Design the drum that winds the left leg's cord in a powered walking suit. Datum: drum axis and the underside of its housing; z up, in mm.

- Cord: braided, 1.5 thick, 500 N peak. It leaves 16 from the axis, on the wearer's side, toward her left, between z 8.5 and 25.
- Travel: 370 of cord, in a single layer, with at least two turns always left on.
- The cord's end is reached only from below, through the drum's lower end.
- Gearhead shaft: 8 diameter, from above down to z 13.3, with a 2 mm key; 8 N m peak.
- Bearings: 15 × 28 × 7, at z −1 to 6 and 30 to 37. They come out together with the drum.
- A fixed guard of 34.1 bore surrounds it from z 6.2 to 26.8.
- Above the guard, the heads of the gearhead's four screws reach in to 15.25 from the axis, at z 27 to 30. The gearhead's face round the shaft is at z 38.3.
- Dry and enclosed. 150 a year.

One turn at 16 mm radius takes 100.5 mm of cord, so 370 mm is 3.7 turns. A helical groove of 1.8 mm pitch gives eight turns above the knot, enough for the travel and the turns that stay on.

The groove's root is 30.5 mm, which puts the cord's middle at 16 mm. Its crests are 31.7 mm, which leaves 1.2 mm to the guard, less than the cord's thickness, so a slack turn can't climb out.

The knot must be reached from below, so a 2 mm hole enters the bore at z 9.5, clear of the shaft's end. Winding up from there and leaving to the left on the wearer's side makes the groove right-handed. The cord bends through a right angle between hole and groove, and a sharp edge would fray it there, so the hole's outer mouth is rounded to 0.5 mm. This opens the mouth to 3 mm and breaks the crest between the first two turns, which always stay on. The mouth in the bore is deburred before a cord is fitted.

The drum is turned from 6061-T6. Journals of 15.01 mm are a light press for the bearings, so the set draws out as one. The keyway runs the full length, and a chamfer at the top of the bore guides the shaft in.

The model, in FreeCAD:

```python
"""Left drum."""

import math
import FreeCAD as App
import Part
from FreeCAD import Vector

POCKET_H = 30
CAP_SPIGOT = 6
DRUM_BEARING = (15, 19.2, 28, 7)
JOURNAL_PRESS = 0.01
KEYWAY_PLAY = 0.06
BORE_LEAD = 1.2
DRUM_D, DRUM_ROOT, DRUM_NECK_D, DRUM_COLLAR_D, DRUM_Z = 31.7, 30.5, 18, 27, (7, 25)
GROOVE_FLOOR, GROOVE_ANGLE, DRUM_PITCH, KNOT_Z, KNOT_HOLE = 0.9, 60, 1.8, 9.5, 2  # eight turns lie between the knot and the groove's end
KNOT_ROUND = 0.5  # radius of the hole's outer mouth, over which the tendon bends
SHAFT_D = 8
KEY_W = 2


def section(profile):
    """A closed wire in the xz plane from its points (radius, height)."""
    points = [Vector(x, 0, z) for x, z in profile]
    return Part.makePolygon(points + points[:1])


def turned(profile):
    """A piece of revolution about z from its half section (radius, height)."""
    return Part.Face(section(profile)).revolve(Vector(0, 0, 0), Vector(0, 0, 1), 360)


DRUM_ENDS = (CAP_SPIGOT - DRUM_BEARING[3], POCKET_H + DRUM_BEARING[3] + 0.8)  # the upper chamfer lies beyond the bearing


def drum_profile():
    """The drum's outside, from its lower end up."""
    journal, neck, collar, barrel, (low, high) = (DRUM_BEARING[0] + JOURNAL_PRESS) / 2, DRUM_NECK_D / 2, DRUM_COLLAR_D / 2, DRUM_D / 2, DRUM_Z
    return [(journal - 0.5, DRUM_ENDS[0]), (journal, DRUM_ENDS[0] + 0.5), (journal, CAP_SPIGOT), (neck, CAP_SPIGOT), (neck, low), (barrel, low), (barrel, high), (collar, high),
            (collar, POCKET_H - 1), (neck, POCKET_H - 1), (neck, POCKET_H), (journal, POCKET_H), (journal, DRUM_ENDS[1] - 0.5), (journal - 0.5, DRUM_ENDS[1])]


def make_left_drum():
    """A right-hand groove lays the tendon, turn by turn, from the knot up."""
    bore, r, deep = SHAFT_D / 2, DRUM_ROOT / 2, 0.7

    mouth = GROOVE_FLOOR / 2 + deep * math.tan(math.radians(GROOVE_ANGLE / 2))
    profile = section([(r, -GROOVE_FLOOR / 2), (r + deep, -mouth), (r + deep, mouth), (r, GROOVE_FLOOR / 2)])
    helix = Part.Wire(Part.makeHelix(DRUM_PITCH, DRUM_PITCH, r).Edges)
    groove = helix.makePipeShell([profile], True, True)
    groove = groove.rotated(Vector(0, 0, 0), Vector(0, 0, 1), 180)

    rim = Vector(0.05 - r, -KNOT_HOLE / 2 - KNOT_ROUND, 0)  # a little under the groove's floor, which curves away beside the hole
    start = Vector(rim.x + KNOT_ROUND, -KNOT_HOLE / 2, 0)
    slant = KNOT_ROUND * math.sqrt(0.5)
    middle = Vector(start.x - slant, rim.y + slant, 0)
    arc = Part.Arc(start, middle, rim).toShape()
    outline = Part.makePolygon([rim, Vector(-DRUM_D, rim.y, 0), Vector(-DRUM_D, 0, 0), Vector(0, 0, 0), Vector(0, start.y, 0), start])
    knot_hole = Part.Face(Part.Wire([arc] + outline.Edges)).revolve(Vector(0, 0, 0), Vector(1, 0, 0), 360)

    part = turned([(bore, DRUM_ENDS[0]), *drum_profile(), (bore + BORE_LEAD, DRUM_ENDS[1]), (bore, DRUM_ENDS[1] - BORE_LEAD)])
    for k in range(-2, 10):
        part = part.cut(groove.translated(Vector(0, 0, KNOT_Z + k * DRUM_PITCH)))
    width = KEY_W + KEYWAY_PLAY
    part = part.cut(Part.makeBox(bore + 1, width, DRUM_ENDS[1] - DRUM_ENDS[0], Vector(0, -width / 2, DRUM_ENDS[0])))  # keyway DIN 6885, D10
    part = part.cut(knot_hole.translated(Vector(0, 0, KNOT_Z)))  # the tendon is knotted in the bore, where the hole's edge is deburred
    return part


result = make_left_drum()
Part.show(result)
```
